Needed: 18,000 shafts a year for the direct-drive rotors of an agricultural drone, turning at up to 5,700 rpm in damp, dusty air. From the underside of the lower bearing upward, two bearings of 10 mm bore occupy 0 to 6 mm and 19.5 to 25.5 mm, a shim ends at 26 mm, a spring pushes the rotor up with 22 N, and the rotor's 10 mm bore runs from 28.2 to 36.5 mm; a propeller hub with a 14 mm bore stands on the rotor's top and must be centred. The rotor is screwed directly to the hub, so the shaft transmits no drive torque, but it must pass 110 N of upward thrust into the lower bearing's inner ring, and the bearings must slide on from below.

Concentric seats call for turning and grinding. Stainless steel 420 resists damp and can be hardened, here to 50 HRC, so that the bearing rings do not wear their seats.

A head 13.96 mm in diameter and 2.5 mm high does two jobs: it holds the rotor down and centres the hub. Below it the seat measures 10.03 mm, a press fit in the rotor. From just above the shim downward the shaft is ground to 9.985 to 9.991 mm, and drawn at 9.988 mm. The bearings' bores run from 9.992 to 10.000 mm, so both bearings slide on with 0.001 to 0.015 mm of play; on a plain 10.00 mm a ring could be up to 0.008 mm too tight, and the 22 N spring could not shift it.

Thrust leaves through a circlip directly under the lower bearing, in a groove 9.6 mm in diameter and 1.1 mm wide. With the spring's push, the core there sees only (110 + 22) / 72 = 1.8 MPa in tension. The spring keeps the circlip seated when thrust drops. A small relief under the head gives the grinding wheel somewhere to run out. The whole shaft is 41.5 mm long.

The part in build123d (millimetres):

```python
"""Shaft. Its head holds the rotor's bell down and centres the hub; the circlip under the lower bearing takes the thrust, and the preload spring keeps it seated. The underside of the lower bearing lies at z = 10."""

from build123d import *

BEARING_W = 6
BEARING_ZS = (10, 29.5)
BEARING_SHIM = (10, 16, 0.5)
SHAFT_D, SHAFT_END, SHAFT_HEAD_D, SHAFT_HEAD, SHAFT_PRESS, SHAFT_RELIEF = 10, 7.5, 14, 2.5, 0.03, 0.5
SHAFT_SLIDE = 0.012  # the bearings slide on: ground to 9.985 to 9.991, drawn at the middle
CLIP_GROOVE_D, CLIP_GROOVE_W, CLIP_GROOVE_Z = 9.6, 1.1, 9  # DIN 471
BELL_TOP = 46.5


def lathed(profile, plane=Plane.XY, at=(0, 0)):
    """A profile of (radius, height), revolved about the plane's normal through a point of the plane."""
    upright = Plane(plane.from_local_coords(at), x_dir=plane.x_dir, z_dir=-plane.y_dir)
    with BuildPart() as solid:
        with BuildSketch(upright):
            Polygon(*profile, align=None)
        revolve(axis=Axis(upright.origin, plane.z_dir))
    return solid.part


BASE_TOP = BEARING_ZS[1] + BEARING_W
SHIM_TOP = BASE_TOP + BEARING_SHIM[2]

r, tight, head, top = (SHAFT_D - SHAFT_SLIDE) / 2, (SHAFT_D + SHAFT_PRESS) / 2, SHAFT_HEAD_D / 2 - 0.02, BELL_TOP + SHAFT_HEAD
groove = CLIP_GROOVE_Z
with BuildPart() as shaft:
    add(lathed([(0, SHAFT_END), (r - 0.4, SHAFT_END), (r, SHAFT_END + 0.4), (r, groove), (CLIP_GROOVE_D / 2, groove), (CLIP_GROOVE_D / 2, groove + CLIP_GROOVE_W), (r, groove + CLIP_GROOVE_W),
                (r, SHIM_TOP + 0.2), (tight, SHIM_TOP + 0.7), (tight, BELL_TOP), (head, BELL_TOP), (head, top - 0.5), (head - 0.5, top), (0, top)]))
    with Locations((0, 0, BELL_TOP - SHAFT_RELIEF)):
        Torus(CLIP_GROOVE_D / 2 + SHAFT_RELIEF, SHAFT_RELIEF - 0.001, mode=Mode.SUBTRACT)

result = shaft.part
```
